- In each pole of a contactor, this conductor carries 160 A to the fixed contact. On the way it must circle a steel core, so that the current's own field drives the arc forward.
- Datum: core axis, which runs across the pole. The core's sleeve is 12 mm across.
- Seat: a moulded base 18 mm below the axis. M6 bolts come up from it 10 and 39 mm behind the axis; the first ends in this part, the second passes on into a block.
- That insulating block stands 33 to 51 mm behind the axis, from 12 mm below to 14.5 mm above it.
- Inlet: a copper lug is brazed to an underside 7 mm above the axis, 14 to 28 mm behind it.
- Outlet: a contact 16 mm wide lies 20.5 mm above the axis, on one M6 bolt 44 mm behind it. It is struck with each closing and pressed with 30.5 N.
- The arc needs a path forward and down from the contact.
- Dusty air, 40 °C; 6,000 a year.

Making the conductor itself the coil saves a separate winding and joints. One strip of copper, 16 × 6 mm, starts above and behind the core, curls down round its front, runs back along the base, rises behind the block and returns forward as the contact's deck. That makes a full turn, all in one sense.

The section gives 160 A / 96 mm² = 1.7 A/mm², or 160 / 56.4 = 2.8 beside the 6.6 mm bolt hole. The front fixing and the contact bolt use M6 threads in the 6 mm copper.

The curl's inner radius is 7 mm, which clears the sleeve by 1 mm. The deck passes 1.5 mm above the inlet end; if they touched, current would skip the turn and the field would be lost. The block fills the height under the deck and backs it against the closing blow.

Ahead of the contact the deck bends down 45° round the core, as a horn for the arc. Flat bar is curled, drilled and tapped, then tinned after brazing.

The model, in OpenSCAD:

```openscad
// Blowout coil. One strip: tail, turn round the core, foot, contact deck and arc horn.

$fn = 96;
eps = 0.1;

CLEAR_6 = 6.6;  // clearance hole
BASE_T = 4;
STRIP_W = 16;
STRIP_T = 6;
EYE = [-89, 22];  // axis of the blowout core
CURL_R = 10;
HORN_R = 17.5;
HORN_ANGLE = 45;
TAIL_END = -61;
UPRIGHT_Y = -29;
HORN_REACH = HORN_R * tan(HORN_ANGLE / 2);
FOOT_MID = BASE_T + STRIP_T / 2;
DECK_MID = EYE.y + HORN_R;

// corners of the centre line in the YZ plane: [y, z] or [y, z, radius]
BLOWOUT_PATH = [
    [TAIL_END, EYE.y + CURL_R],
    [EYE.x - CURL_R, EYE.y + CURL_R, CURL_R],
    [EYE.x - CURL_R, FOOT_MID, EYE.y - FOOT_MID],
    [UPRIGHT_Y, FOOT_MID, 1.5 * STRIP_T],
    [UPRIGHT_Y, DECK_MID, 1.5 * STRIP_T],
    [EYE.x - HORN_REACH, DECK_MID, HORN_R],
    [EYE.x - HORN_REACH - (HORN_REACH + 1) * cos(HORN_ANGLE),
     DECK_MID - (HORN_REACH + 1) * sin(HORN_ANGLE)]
];

DECK_Z = DECK_MID + STRIP_T / 2;
FRONT_BOLT_Y = -79;
CONTACT_BOLT_Y = -45;
BLOCK_BOLT_Y = -50;
BLOCK_Z = BASE_T + STRIP_T;

function heading(a, b) = atan2(b.y - a.y, b.x - a.x);
function left(h) = [-sin(h), cos(h)];

// Arc round a corner where the path turns left, shifted to the left by d.
function bend(before, corner, after, d) =
    let (
        h = heading(before, corner),
        turn = (heading(corner, after) - h + 360) % 360,
        r = corner[2],
        centre = [corner.x, corner.y] + left(h + turn / 2) * r / cos(turn / 2),
        steps = round($fn * turn / 360)
    )
    [for (i = [0 : steps]) centre - left(h + turn * i / steps) * (r - d)];

// One side of the strip, at a distance d to the left of its centre line.
function side(path, d) =
    let (n = len(path) - 1)
    concat(
        [path[0] + left(heading(path[0], path[1])) * d],
        [for (i = [1 : n - 1]) each bend(path[i - 1], path[i], path[i + 1], d)],
        [path[n] + left(heading(path[n - 1], path[n])) * d]
    );

// Drops points that repeat the one before, where two arcs meet.
function distinct(points) =
    [for (i = [0 : len(points) - 1])
        if (i == 0 || norm(points[i] - points[max(i - 1, 0)]) > 1e-6) points[i]];

// The section of a bent strip, from the corners and radii of its centre line.
module band(path, thickness) {
    inner = distinct(side(path, thickness / 2));
    outer = distinct(side(path, -thickness / 2));
    polygon(concat(inner, [for (i = [len(outer) - 1 : -1 : 0]) outer[i]]));
}

// A hole down through the strip from its top face at z.
module hole(y, z, diameter) {
    translate([0, y, z - STRIP_T - eps])
        cylinder(d = diameter, h = STRIP_T + 2 * eps);
}

difference() {
    rotate([90, 0, 90])
        linear_extrude(height = STRIP_W, center = true)
            band(BLOWOUT_PATH, STRIP_T);
    hole(FRONT_BOLT_Y, BLOCK_Z, 6);
    hole(BLOCK_BOLT_Y, BLOCK_Z, CLEAR_6);
    hole(CONTACT_BOLT_Y, DECK_Z, 6);
}
```
